A two-wheeled teaching robot steers by driving its wheels at different speeds, and often spins on the spot. It needs a tyre.

- The rim is 26 mm in diameter and 7 mm wide. A ridge 0.7 mm high and 1.8 mm wide runs round its middle.
- The wheel measures 33 mm over the tread.
- The motor can push with 0.06 N m / 16.5 mm = 3.6 N at the tread. Normal wheel load is under 1 N, and 11 N when a hand leans on the robot.
- It runs on smooth tables and printed card, indoors.
- The point of contact should stay at mid-width, because programs calculate turns from it.
- Pupils and repairers change it by hand, without glue.

Grip on smooth card under a light load calls for a soft material, so the tyre is natural rubber, pressed in a mould that parts round the middle of the tread.

The bore is 25.4 mm, 0.6 mm under the rim. Fitting stretches it by 2.4 %, which holds it without glue and still lets fingers roll it off. A groove for the rim's ridge stops it creeping sideways when the robot spins. The same groove is an undercut in the mould, but rubber strips off the core.

The tyre is moulded 32.5 mm over the tread, because fitting makes it grow. Rubber keeps its volume, so on the rim it measures √(32.5² + 26² − 25.4²) = 33.0 mm. Moulded at 33 mm, it would grow to √(33² + 26² − 25.4²) = 33.5 mm, 0.5 mm too large, and the robot would run 1.5 % farther than its program calculates.

The tread is part of a sphere about the wheel's centre. Even before the shoulders are rounded, its edges lie 0.38 mm lower than the middle, so contact stays at mid-width; a flat tread could touch anywhere across 7 mm. Sixty shallow grooves, 0.3 mm deep, cross the tread and follow the crown. The shoulders are rounded to 0.6 mm.

CAD program (FreeCAD, mm):

```python
"""Tyre. Its tread is crowned about the wheel's centre, and the grooves follow the crown."""

from math import asin, atan2, cos, degrees, pi, sin
import FreeCAD as App
import Part
from FreeCAD import Vector

TYRE_D = 32.5  # as moulded: on the rim it grows to the wheel's 33
WHEEL_W = 7
RIM_D = 26
RIDGE_H, RIDGE_W = 0.7, 1.8  # keeps the tyre on
TREAD_RIBS, TREAD_GROOVE_W, TREAD_DEPTH, SHOULDER_R = 60, 0.8, 0.3, 0.6
TYRE_STRETCH = 0.6  # the tyre's bore is so much smaller than the rim

centre, sweep_angle = Vector(0, 0, WHEEL_W / 2), 2 * degrees(atan2(WHEEL_W, RIM_D))
axis_z = Vector(0, 0, 1)

groove_centre = centre + Vector(TYRE_D / 2 - TREAD_DEPTH + TREAD_GROOVE_W / 2, 0, 0)
groove = Part.Face(Part.Wire(Part.Circle(groove_centre, axis_z, TREAD_GROOVE_W / 2).toShape()))
groove.rotate(centre, Vector(0, 1, 0), sweep_angle / 2)
groove = groove.revolve(centre, Vector(0, -1, 0), sweep_angle)


def point(x, z):
    """A point of the section, with z from the middle of the tyre's width."""
    return centre + Vector(x, 0, z)


bore_r, crown_r, half_w = (RIM_D - TYRE_STRETCH) / 2, TYRE_D / 2, WHEEL_W / 2

# the shoulder's arc touches the side and the crown
shoulder_z = half_w - SHOULDER_R
shoulder_angle = asin(shoulder_z / (crown_r - SHOULDER_R))
shoulder_x = (crown_r - SHOULDER_R) * cos(shoulder_angle)
mid_angle = (shoulder_angle + pi / 2) / 2
mid_x, mid_z = shoulder_x + SHOULDER_R * cos(mid_angle), shoulder_z + SHOULDER_R * sin(mid_angle)
crown_x, crown_z = crown_r * cos(shoulder_angle), crown_r * sin(shoulder_angle)

inside = Part.makePolygon([
    point(shoulder_x, half_w),
    point(bore_r, half_w),
    point(bore_r, RIDGE_W / 2),
    point(bore_r + RIDGE_H, RIDGE_W / 2),
    point(bore_r + RIDGE_H, -RIDGE_W / 2),
    point(bore_r, -RIDGE_W / 2),
    point(bore_r, -half_w),
    point(shoulder_x, -half_w),
])
outside = [
    Part.Arc(point(shoulder_x, -half_w), point(mid_x, -mid_z), point(crown_x, -crown_z)).toShape(),
    Part.Arc(point(crown_x, -crown_z), point(crown_r, 0), point(crown_x, crown_z)).toShape(),
    Part.Arc(point(crown_x, crown_z), point(mid_x, mid_z), point(shoulder_x, half_w)).toShape(),
]
section = Part.Face(Part.Wire(inside.Edges + outside))

# the section starts at a groove, so that the seam doesn't split a rib
start_angle = 180 / TREAD_RIBS
section.rotate(Vector(0, 0, 0), axis_z, start_angle)
tyre = section.revolve(Vector(0, 0, 0), axis_z, 360)
tyre = tyre.cut([
    groove.rotated(Vector(0, 0, 0), axis_z, start_angle + i * 360 / TREAD_RIBS)
    for i in range(TREAD_RIBS)
])

result = tyre
Part.show(result)
```
